Lid for a robot's lift-out dust bin, which also serves as its handle; bin and dust weigh about 0.25 kg. Datum: robot centre at floor, y rearward, z up.

The bin's rim is at z 68, x ±57, y −31.5 to 36, 5 mm corners, walls 2.4. A 2 mm foam gasket on it should be squeezed to 1.45. On both sides, at y −3, the bin has catch ribs reaching x ±58.5, with undersides at z 57. The well round the bin is open to x ±62. Inside, a filter and its screen stand from y 20.6 to 32, x ±42, with their tops rising from z 67.45 at the back to 67.65 at the front; they mustn't ride up. The filter's pull tab, x ±12, lies over them from y 10.6 to 32 and reaches z 69.3.

A magnet, 6 × 3, has to sit at (0, −23.4) so that the robot senses the bin. The robot's own top presses down at z 71.95. The dust should stay visible. 100,000 a year, opened every few days.

It is moulded in transparent ABS, a 2.4 plate from z 69.45 to 71.85, which sets the gasket's squeeze and stays 0.1 under the robot's top.

Two dishes, 18 × 20 and 11 deep, leave a 6 mm bar between them. Finger and thumb pinch that bar, so no handle stands up.

A latch hangs on each side. Its barb must spring 0.7 over the ribs; with an arm 12.5 long and 1.4 thick that is about 0.9% strain, low enough for frequent opening. A tail below the barb gives the fingertip something to pull. The barbs are formed through windows in the plate, without slides.

A tapered lip leads the lid into the bin. It is left out at the filter, where four flat ribs end 0.08 to 0.23 above the filter, and 0.05 above its screen, and keep both down. A cup with a closed bottom holds the magnet.

The part in CadQuery (millimetres):

```python
"""Bin lid."""

import math
import cadquery as cq

MEDIUM = 2.4
DRAFT = 1
RIB_DRAFT = 0.6
RIB = 1.6
BIN_X = 57
BIN_Y0 = -31.5
BIN_Y1 = 36
BIN_Z1 = 68
SQUEEZED = 1.45
BIN_LID_Z, GRIP_Y, LATCH_Z = BIN_Z1 + SQUEEZED, -3, 57
GRIP_DISH, GRIP_BAR, GRIP_DEPTH = (18, 20), 6, 11  # a finger each side of a bar
FILTER_L = 84
FILTER_T = 10
SCREEN_T = 1.5
MAGNET_AT = (0, -23.4)


def lean(height, angle=DRAFT):
    return height * math.tan(math.radians(angle))


def oblong(length, width, r):
    return cq.Sketch().rect(length, width).vertices().fillet(r)


def bin_outline(z, more=0):
    outline = oblong(2 * (BIN_X + more), BIN_Y1 - BIN_Y0 + 2 * more, 5 + more)
    return cq.Workplane("XY", origin=(0, (BIN_Y0 + BIN_Y1) / 2, z)).placeSketch(outline)


def screen_front(z):
    """The y of the screen's front face, ahead of the filter and its squeezed gasket."""
    return BIN_Y1 - (MEDIUM + SQUEEZED + FILTER_T + SCREEN_T) - lean(BIN_Z1 - z)


def dishes(z, more=0):
    x = (GRIP_BAR + GRIP_DISH[0]) / 2
    dish = oblong(GRIP_DISH[0] + 2 * more, GRIP_DISH[1] + 2 * more, 5 + more)
    return cq.Workplane("XY", origin=(0, GRIP_Y, z)).pushPoints([(-x, 0), (x, 0)]).placeSketch(dish)


def latches(profile):
    """A profile of x and z between the flanks of a latch, which widens toward its root, on both sides."""
    z0, z1 = LATCH_Z - 9, BIN_LID_Z + MEDIUM
    tip = 10.8 / 2
    root = tip + lean(z1 - z0, 3)
    flanks = (
        cq.Workplane("YZ")
        .polyline([(GRIP_Y - tip, z0), (GRIP_Y + tip, z0), (GRIP_Y + root, z1), (GRIP_Y - root, z1)])
        .close()
        .extrude(BIN_X + 5, both=True)
    )
    blade = cq.Workplane("XZ", origin=(0, GRIP_Y, 0)).polyline(profile).close().extrude(9, both=True).intersect(flanks)
    return blade.union(blade.mirror("YZ"))


def turned(profile):
    """A profile of radius and z, revolved about the magnet's axis."""
    return cq.Workplane("XZ", origin=(*MAGNET_AT, 0)).polyline(profile).close().revolve(360, (0, 0, 0), (0, 1, 0))


top, catch, y = BIN_LID_Z + MEDIUM, LATCH_Z - 0.05, screen_front(BIN_LID_Z)

lid = bin_outline(BIN_LID_Z).extrude(MEDIUM)
lid = lid.union(cq.Workplane("XY", origin=(0, GRIP_Y, BIN_LID_Z)).rect(2 * BIN_X + 6.4, 18).extrude(MEDIUM))

# a tapered lip leads the lid in; it is left out behind the filter, which flat ribs keep down
lip_z, lip_tip = BIN_Z1 - 0.4, BIN_Z1 - 3
narrowing = lean(lip_z - lip_tip, 14)
gap = FILTER_L / 2 + 4
lip_outside = (
    bin_outline(lip_z, -MEDIUM - 0.15)
    .extrude(BIN_LID_Z - lip_z)
    .union(bin_outline(lip_z, -MEDIUM - 0.15).extrude(lip_tip - lip_z, taper=14))
)
lip_inside = (
    bin_outline(lip_z, -MEDIUM - 2.15)
    .extrude(BIN_LID_Z - lip_z)
    .union(bin_outline(lip_tip, -MEDIUM - 2.15 + narrowing).extrude(lip_z - lip_tip, taper=14))
)
lip_gap = (
    cq.Workplane("XZ")
    .polyline([
        (-gap, BIN_LID_Z), (gap, BIN_LID_Z), (gap, lip_z),
        (gap + narrowing, lip_tip), (-gap - narrowing, lip_tip), (-gap, lip_z),
    ])
    .close()
    .extrude(-BIN_Y1)
)
lid = lid.union(lip_outside.cut(lip_inside).cut(lip_gap))

ribs = (
    cq.Workplane("XY", origin=(0, y + (FILTER_T - 1) / 2, BIN_Z1 - 0.3))
    .pushPoints([(x, 0) for x in (-34, -20, 20, 34)])
    .rect(RIB, FILTER_T + 1)
    .extrude(BIN_LID_Z - BIN_Z1 + 0.3)
)
lid = lid.union(ribs)

lid = lid.union(dishes(BIN_LID_Z, 1.6).extrude(top - GRIP_DEPTH - 1.6 - BIN_LID_Z, taper=RIB_DRAFT))
lid = lid.cut(dishes(top).extrude(-GRIP_DEPTH, taper=RIB_DRAFT))

# latches, with a tail for the fingertip
hook = [(BIN_X + 1.7, BIN_LID_Z), (BIN_X + 3.2, BIN_LID_Z), (BIN_X + 3, catch - 8), (BIN_X + 1.9, catch - 8), (BIN_X + 1.8, catch - 3),
        (BIN_X + 0.8, catch - 0.6), (BIN_X + 0.8, catch), (BIN_X + 1.7, catch)]
lid = lid.union(latches(hook))

# the windows in the bin's lid through which the latches' barbs are formed
window = [(BIN_X + 0.7, catch), (BIN_X + 1.7, catch), (BIN_X + 1.7 + lean(top - catch, RIB_DRAFT), top), (BIN_X + 0.7 - lean(top - catch, 3), top)]
lid = lid.cut(latches(window))

boss_tip = top - 6.5
boss = [(0, BIN_LID_Z), (4.4 + lean(BIN_LID_Z - boss_tip, RIB_DRAFT), BIN_LID_Z), (4.4, boss_tip), (3.4, boss_tip - 1), (0, boss_tip - 1)]
hole = [(0, top), (3.05 + lean(6, RIB_DRAFT), top), (3.05, top - 6), (0, top - 6)]
lid = lid.union(turned(boss)).cut(turned(hole))

result = lid
```
